Wind drives rain over the top edges of the covers on an outdoor cabinet, and anyone after a sealed cover will try to pry up the roof's front edge; one part under the roof has to stop the rain and stiffen that edge. Measured down from the roof's flat underside and out from the inside of the cabinet's back, the covers' inner faces lie 149 mm out, with five top edges 8.5 mm down and one 2.5 mm down, and the side walls are 1335 mm apart. Five gutters, 28 mm wide and reaching 148.7 mm out, rise to 4.5 mm below the roof at x = -467, -257, -47, 213 and 423 from the centre, where ties that end 131 mm out also hold the roof down; the yearly need is 2,000.

An angle does both jobs: one leg lies against the roof and the other hangs behind the covers. It is laser cut and folded from 1.5 mm galvanised steel, because one per cabinet does not pay for a die.

The top leg is 16 mm wide, room for spot welds, and starts 1.7 mm in front of the roof ties. The front leg hangs 23.5 mm below the roof. That takes it 15 mm below the top edges of the five lower-set covers, and its face is only 0.3 mm behind them, so between the gutters rain blown over an edge meets steel.

The rail is one piece, 1332 mm long, with 1.5 mm free at each end. Five notches, 30 mm wide, clear the gutters by 1 mm a side. Rain that comes in there falls into the gutters, save what is blown past their sides or over their tops. The notches interrupt the front leg, but only where the ties hold the roof down; between ties the angle is whole.

The part in CadQuery (millimetres):

```python
"""Roof rail. Welded under the roof, it stiffens the front edge and stops rain that is driven over the covers.

x runs from the cabinet's centre, y up from its bottom, z out from the inside of its back; the roof's underside is at y = 773.5.
"""

import cadquery as cq

WIDTH, HEIGHT, DEPTH = 1348, 775, 152
SHEET = 1.5
BEND = 2
FLANGE = 16
PLAY = 0.3
FACE_H = DEPTH - SHEET
LIP_H = FACE_H - SHEET - PLAY
JOGGLE = 5
PLAIN_W, LINE_W, BYPASS_W, GAP = 204, 254, 248, 6
COVER_W = [PLAIN_W, PLAIN_W, PLAIN_W, LINE_W, PLAIN_W, BYPASS_W]
BAY_X = [sum(COVER_W[:k]) + k * GAP + (w - WIDTH) / 2 for k, w in enumerate(COVER_W)]
GAP_X = [x + (w + GAP) / 2 for x, w in zip(BAY_X, COVER_W[:-1])]
GUTTER_W = 28
BAFFLE_Y = 750

top, end = HEIGHT - SHEET, WIDTH / 2 - JOGGLE - 2 * SHEET

# Bent sheet, drawn as its section
rail = (
    cq.Workplane("YZ")
    .moveTo(BAFFLE_Y, LIP_H)
    .lineTo(top - SHEET - BEND, LIP_H)
    .tangentArcPoint((top, LIP_H - SHEET - BEND), relative=False)
    .lineTo(top, LIP_H - FLANGE)
    .lineTo(top - SHEET, LIP_H - FLANGE)
    .lineTo(top - SHEET, LIP_H - SHEET - BEND)
    .tangentArcPoint((top - SHEET - BEND, LIP_H - SHEET), relative=False)
    .lineTo(BAFFLE_Y, LIP_H - SHEET)
    .close()
    .extrude(end, both=True)
)

# Windows for the gutters between the covers
windows = (
    cq.Workplane("XZ", origin=(0, HEIGHT, 0))
    .pushPoints([(x, LIP_H) for x in GAP_X])
    .rect(GUTTER_W + 2, 10)
    .extrude(HEIGHT)
    .edges("|Y")
    .fillet(1)
)

result = rail.cut(windows)
```
